- Top frame of an outdoor gas boiling ring: carries the pot, joins three legs and holds up the burner. Datum: floor and vertical axis.
- Pots 200 to 450 mm across; pot face no higher than 230.
- Load 900 N, with up to 600 N on one point of support.
- Legs at 90, -30 and -150 degrees. Each has a shoulder at height 157, from radius 148.5 to 163, and above it a tongue 52 wide, topping out near 182. The tongue's outer face is a cone of radius 155.8 at height 157, narrowing upward at 4 degrees.
- Two M6 × 20 bolts per leg, square to that face, 5.7 degrees either side of the leg's middle, at height 165; 10 mm of thread in the leg. Pull 1.7 kN each.
- Burner: lug tops at height 131.5, M6 bolts at radius 106 (90 degrees) and 180 (-75.5 degrees). Head radius 82.5, port tops at 152. Its tube leaves at -90 degrees, 37 wide, top at 146.
- Flame heat, rain. 20,000 a year.

The frame has to be stiff, stand flame and rain, and reach down to the burner, so I cast it in grey iron and paint it black. A ring 21.5 mm wide on top with two skirts, open below, gives depth without the weight of a solid bar. Walls are 5 mm, and 7 mm where the legs bolt on; there the inside face matches the tongue's cone.

Six fingers bring the pot face to 204 mm. Three reach in to radius 78.5 for the smallest pot; three stop at 103.5. At the lip a finger is 32 mm deep, and 600 N on a long tip gives about 39 MPa.

The rear hanger drops from the inner skirt, the front one from the outer skirt, beside the tube. Both end in 5 mm feet with two ribs each. The fingers taper upward and so leave the sand. The hangers lie below the skirts, so their sides widen upward from the foot, by 2 degrees a side: if they narrowed upward too, they would catch sand under the skirts, 0.9 mm deep at the front and 0.3 mm at the rear. Their ribs stand on the upper side, up to 20 mm high, and straight sides would drag on the sand there; they are 4 mm thick at the back and widen downward by 2 degrees a side. The only machining is eight 6.6 mm holes. The leg holes sit 8 mm above the skirt's edge, which leaves under 5 mm of iron below them.

CAD program (CadQuery, mm):

```python
"""Stand."""

from math import cos, hypot, radians, sin, tan
import cadquery as cq

DRAFT = 2
M6_CLEAR = 6.6
POT_Z, RING_Z, LIP_Z, SKIRT_Z = 204, 190, 172, 157
RING_R, RING_IN_R, LIP_R, SKIRT_LEAN = 160.5, 139, 135.5, 4
RING_WALL = 5  # the ring is a channel, open below
LEG_PAD, LEG_PAD_ANGLE = 7, 28  # the skirt is thicker where a leg is bolted to it
FINGER_TIPS = {0: 78.5, 60: 103.5}  # angle of the first of three fingers: radius of their tips
FINGER_END_R, FINGER_TIP_Z, FINGER_RAKE, FINGER_TOP, FINGER_ROOT = 147, 186, 4.5, 4, 8
AXIS_Z, LUG, HANGER, HANGER_RIB = 128, 7, 5, 4
HANGER_Z = AXIS_Z + LUG / 2
FOOT_Z = HANGER_Z + HANGER
REAR_ANGLE, REAR_BOLT_R, REAR_KNEE_R, REAR_RIB_Y = 90, 106, 116, 16
REAR_PLAN = [(95, 26), (112, 31), (145, 57)]  # radius, half width
FRONT_ANGLE, FRONT_BOLT_R, FRONT_TOE_R, FRONT_WIDTH, FRONT_RIB_Y = -75.5, 180, 198, 28, 10.8
LEG_ANGLES = (-30, -150, 90)
LEG_BOLT_Z = 165
LEG_BOLT_ANGLE = 5.7
HEAD_R = 82.5


def polar(radius, angle):
    return radius * cos(radians(angle)), radius * sin(radians(angle))


def skirt(z, under=0):
    """A point on the section of the outer skirt, or so far under its face."""
    return RING_R + (RING_Z - z) * tan(radians(SKIRT_LEAN)) - under, z


def leg_bolt_seats(angle):
    """Places square to the skirt, under the heads of one leg's two bolts."""
    radius, z = skirt(LEG_BOLT_Z)
    return [
        cq.Location((0, 0, 0), (0, 0, 1), angle + side * LEG_BOLT_ANGLE)
        * cq.Location((radius, 0, z), (0, 1, 0), 90 - SKIRT_LEAN)
        for side in (-1, 1)
    ]


LUG_HOLES = [polar(FRONT_BOLT_R, FRONT_ANGLE), polar(REAR_BOLT_R, REAR_ANGLE)]
LEG_SEATS = [seat for angle in LEG_ANGLES for seat in leg_bolt_seats(angle)]
HANGER_SEATS = [cq.Location((x, y, FOOT_Z)) for x, y in LUG_HOLES]


def turned(body, angle):
    return body.rotate((0, 0, 0), (0, 0, 1), angle)


def finger(tip):
    side = [(tip, POT_Z), (tip - FINGER_RAKE, FINGER_TIP_Z), (LIP_R, LIP_Z), (LIP_R + 2, LIP_Z), (RING_IN_R + 1, RING_Z - 2),
            (FINGER_END_R + FINGER_RAKE + 1, RING_Z - 2), (FINGER_END_R, POT_Z)]
    end = [(-FINGER_ROOT / 2, LIP_Z), (FINGER_ROOT / 2, LIP_Z), (FINGER_TOP / 2, POT_Z), (-FINGER_TOP / 2, POT_Z)]
    return (
        cq.Workplane("XZ").workplane(offset=-FINGER_ROOT)
        .polyline(side).close().extrude(2 * FINGER_ROOT)
        .intersect(cq.Workplane("YZ").polyline(end).close().extrude(RING_R))
        .edges().filter(lambda e: e.BoundingBox().zmax > POT_Z - 1).fillet(1.2)
    )


def at_finger_root(edge):
    """Whether a finger meets the top or the inner skirt of the ring in this edge."""
    middle, top = edge.Center(), edge.BoundingBox().zmax
    radius = hypot(middle.x, middle.y)
    return (
        edge.Length() < 20
        and LIP_Z + 1 < top < RING_Z + 1
        and LIP_R < radius < FINGER_END_R + FINGER_RAKE + 1
        and (radius < RING_IN_R or middle.z > RING_Z - 1)
    )


def gusset(*corners):
    """A round-backed rib in the XZ plane, with its draft; its longest side, from the last corner to the first, is its back."""
    (x, z), (end_x, end_z) = corners[0], corners[-1]
    run, rise = end_x - x, end_z - z
    back, half = hypot(run, rise), HANGER_RIB / 2
    spread = back * tan(radians(DRAFT))  # what each side gains over a drop as long as the back
    across = [(spread - half, run), (-spread - half, -run), (spread + half, -run), (half - spread, run)]
    return (
        cq.Workplane("XZ").workplane(offset=-HANGER_RIB)
        .polyline(corners).close().extrude(2 * HANGER_RIB)
        .intersect(
            cq.Workplane(cq.Plane(origin=(x, 0, z), xDir=(0, 1, 0), normal=(run, 0, rise)))
            .workplane(offset=-back).polyline(across).close().extrude(3 * back)
        )
        .edges(cq.selectors.LengthNthSelector(-1)).fillet(1.5)
    )


def rear_outline():
    """The rear hanger's outline from above; it widens upward, so that the sand under the skirts comes away."""
    return (
        cq.Workplane("XY", origin=(0, 0, HANGER_Z))
        .polyline([(x, -y) for x, y in REAR_PLAN] + REAR_PLAN[::-1]).close()
        .extrude(RING_Z - HANGER_Z, taper=-DRAFT)
    )


def rear_hanger():
    """Drawn along +x: a slice of a cone under the inner skirt, with a flat foot."""
    points = [(LIP_R, LIP_Z), (REAR_KNEE_R, FOOT_Z), (HEAD_R, FOOT_Z), (HEAD_R, HANGER_Z),
              (REAR_KNEE_R + HANGER / 2, HANGER_Z), (LIP_R + RING_WALL, LIP_Z)]
    section = (
        cq.Sketch().polygon(points + points[:1])
        .vertices(cq.selectors.BoxSelector((HEAD_R + 1, 0, -1), (LIP_R - 1, POT_Z, 1))).fillet(3)
    )
    hanger = (
        cq.Workplane("XZ").placeSketch(section).revolve(360, (0, 0, 0), (0, 1, 0))
        .intersect(rear_outline())
    )
    rib = gusset((REAR_PLAN[0][0] + 1, FOOT_Z - 2), (REAR_KNEE_R + 1, FOOT_Z - 2), (REAR_KNEE_R + 9, FOOT_Z + 13.5))
    for y in (-REAR_RIB_Y, REAR_RIB_Y):
        hanger = hanger.union(rib.translate((0, y, 0)))
    return hanger


def front_hanger():
    """The outer skirt carried down to a flat foot, whose toe is square to the burner's tube."""
    half = FRONT_WIDTH / 2
    skew = half / tan(radians(-FRONT_ANGLE))
    points = [skirt(SKIRT_Z), skirt(SKIRT_Z, RING_WALL), skirt(HANGER_Z, RING_WALL - 0.5),
              (FRONT_TOE_R + half, HANGER_Z), (FRONT_TOE_R + half, FOOT_Z), skirt(FOOT_Z, -0.5)]
    section = (
        cq.Sketch().polygon(points + points[:1])
        .vertices(cq.selectors.NearestToPointSelector((*skirt(FOOT_Z), 0))).fillet(3)
    )
    corners = [(LIP_R, -half), (FRONT_TOE_R - skew, -half), (FRONT_TOE_R + skew, half), (LIP_R, half)]
    plan = cq.Sketch().polygon(corners + corners[:1]).vertices().fillet(2.5)
    outline = (
        cq.Workplane("XY", origin=(0, 0, HANGER_Z))
        .placeSketch(plan).extrude(RING_Z - HANGER_Z, taper=-DRAFT)  # widens upward, like the rear one
    )
    hanger = (
        cq.Workplane("XZ").placeSketch(section).revolve(360, (0, 0, 0), (0, 1, 0))
        .intersect(turned(outline, FRONT_ANGLE))
    )
    for side in (-1, 1):
        toe = FRONT_TOE_R + side * skew - 2.5
        rib = gusset(skirt(SKIRT_Z + 1, 1.5), skirt(FOOT_Z - 2, 2), (toe, FOOT_Z - 2), (toe - 0.5, FOOT_Z + 1))
        hanger = hanger.union(turned(rib.translate((0, side * FRONT_RIB_Y, 0)), FRONT_ANGLE))
    return hanger


def stand_casting():
    ceiling = RING_Z - RING_WALL
    points = [skirt(SKIRT_Z), skirt(RING_Z), (RING_IN_R, RING_Z), (LIP_R, LIP_Z), (LIP_R + RING_WALL, LIP_Z),
              (RING_IN_R + RING_WALL - 1, ceiling), skirt(ceiling, RING_WALL), skirt(SKIRT_Z, RING_WALL)]
    section = (
        cq.Sketch().polygon(points + points[:1])
        .vertices(">>Y[-2]").fillet(3)
        .reset()
        .vertices(">Y").fillet(1.2)
    )
    stand = cq.Workplane("XZ").placeSketch(section).revolve(360, (0, 0, 0), (0, 1, 0))

    pad = (
        cq.Workplane("XZ")
        .polyline([skirt(SKIRT_Z, 3), skirt(ceiling + 1, 3), skirt(ceiling + 1, LEG_PAD + 3), skirt(ceiling - 2, LEG_PAD), skirt(SKIRT_Z, LEG_PAD)])
        .close().revolve(LEG_PAD_ANGLE, (0, 0, 0), (0, 1, 0))
    )
    for angle in LEG_ANGLES:
        stand = stand.union(turned(pad, angle - LEG_PAD_ANGLE / 2))

    for start, tip in FINGER_TIPS.items():
        blade = finger(tip)
        for angle in (start, start + 120, start + 240):
            stand = stand.union(turned(blade, angle))
    stand = stand.edges().filter(at_finger_root).fillet(2)

    return stand.union(turned(rear_hanger(), REAR_ANGLE)).union(front_hanger())


stand = stand_casting()
bolt_hole = cq.Workplane("XY").cylinder(3 * LEG_PAD, M6_CLEAR / 2).val()
for seat in HANGER_SEATS + LEG_SEATS:
    stand = stand.cut(cq.Workplane(obj=bolt_hole.moved(seat)))

result = stand
```
